- An electric actuator raises and lowers the main brush of a floor sweeper. This piece holds the actuator's upper end under the deck.
- Datum: the flat underside of the steel deck. The pin's axis is horizontal, 22 mm below it.
- The pin is a shoulder screw: 10 mm shoulder, M8 thread 13 mm long. The shoulder seats against one face of the piece.
- The actuator's eye is 18 mm wide. Its middle is 10 mm out from that face, and it must swing freely.
- Below the eye the actuator's housing is 38 mm wide along the pin, centred on the eye. It begins 22 mm below the pin's axis, so it reaches under this piece.
- A cross beam runs under the deck, parallel to the pin. Its face is 30 mm from the pin's axis.
- Load: 1,000 N along the actuator, which stands nearly upright, pushing or pulling.
- Quantity: 100 a year.

The eye sits beside the lug, so the load also bends it sideways. With a 10 mm plate the force acts 15 mm from the plate's middle: 1,000 N × 15 mm = 15 N·m.

At the pin the plate is 40 mm wide less the 8 mm hole. Its section modulus across the thickness is 32 × 10² / 6, about 530 mm³, so the moment gives 28 MPa. The load itself adds 1,000 N / 320 mm², about 3 MPa, which makes 31 MPa. That suits mild steel, laser-cut and welded to the deck.

The 10 mm also gives the M8 thread more than one diameter of hold, so the pin needs no nut behind. The lug widens to 56 mm at the deck, where moment and load together give only 18 MPa across the weld. Its lower corners are rounded at 14 mm, with 12 mm of metal left below the hole.

The model, in CadQuery:

```python
"""Actuator lug.

The origin is on the pin's axis, in the face against which its shoulder seats.
z is up, and the deck's underside lies at z = 22.
"""

import cadquery as cq

DECK_TOP = 412
DECK_T = 4
DECK_UNDER = DECK_TOP - DECK_T
ROLLER_RAM_TOP = (-700, 386)

lug = (
    cq.Workplane("YZ")
    .polyline([
        (-28, DECK_UNDER - ROLLER_RAM_TOP[1]),
        (-14, -16),
        (14, -16),
        (28, DECK_UNDER - ROLLER_RAM_TOP[1]),
    ])
    .close()
    .extrude(-10)
    .edges("|X").edges("<Z").fillet(14)
    .faces(">X").workplane(origin=(0, 0, 0)).hole(8)
)

result = lug
```
